A power board, 28 x 18 mm with 2 mm corner radii, is tied down on a flying robot's arm. The arm's face conducts beneath its thin coating, and is 19.6 mm wide at its narrowest there. Soldered wire ends stand up to 1 mm out of the board's underside, behind 0.3 mm of plastic sleeve, and carry 11.1 V at up to 10 A. This part lies between board and arm and must keep those joints from wearing through to the metal under vibration; three a year are needed.

A joint that works through the sleeve would short the battery to the frame, so the layer between must insulate and also give way round the solder points. Foam does both. At 2 mm it is twice as thick as the tallest joint, so the points sink in and still have foam under them.

The pad copies the board's 28 x 18 mm outline with its 2 mm corners. Every joint is then covered, the board is backed to its edges when the ties pull it down, and 0.8 mm of the arm's face stays free on each side.

A laser cuts it from 2 mm sheet in one closed outline. It needs no holes, since it is bonded to the arm and the ties hold the board on top.

The model, in build123d:

```python
"""Module pad."""

from build123d import *

ROD_D = 6
ROD_GAP = 1.5
LONG_DROP = ROD_GAP + ROD_D / 2
HALF = 12
SOCKET_AF = 2 * LONG_DROP
BATTERY_SIZE = (50, 30, 15)
BATTERY_PAD = 1
STOP_HALF = 9
BOARD_R = 2
BOARD_PAD = 2
DRIVER_SIZE = (35, 25, 1.2)
MODULE_SIZE = (28, 18, 1.2)
PAD_SIZES = {"battery": (BATTERY_SIZE[0] - 2, BATTERY_SIZE[1]), "cushion": (SOCKET_AF - BATTERY_PAD, 2 * STOP_HALF - 2),
             "driver": (DRIVER_SIZE[0], 2 * HALF - 2), "module": MODULE_SIZE[:2]}
kind = "module"
thickness = BOARD_PAD

with BuildPart() as part:
    with BuildSketch():
        RectangleRounded(*PAD_SIZES[kind], BOARD_R)
    extrude(amount=thickness)

result = part.part
```
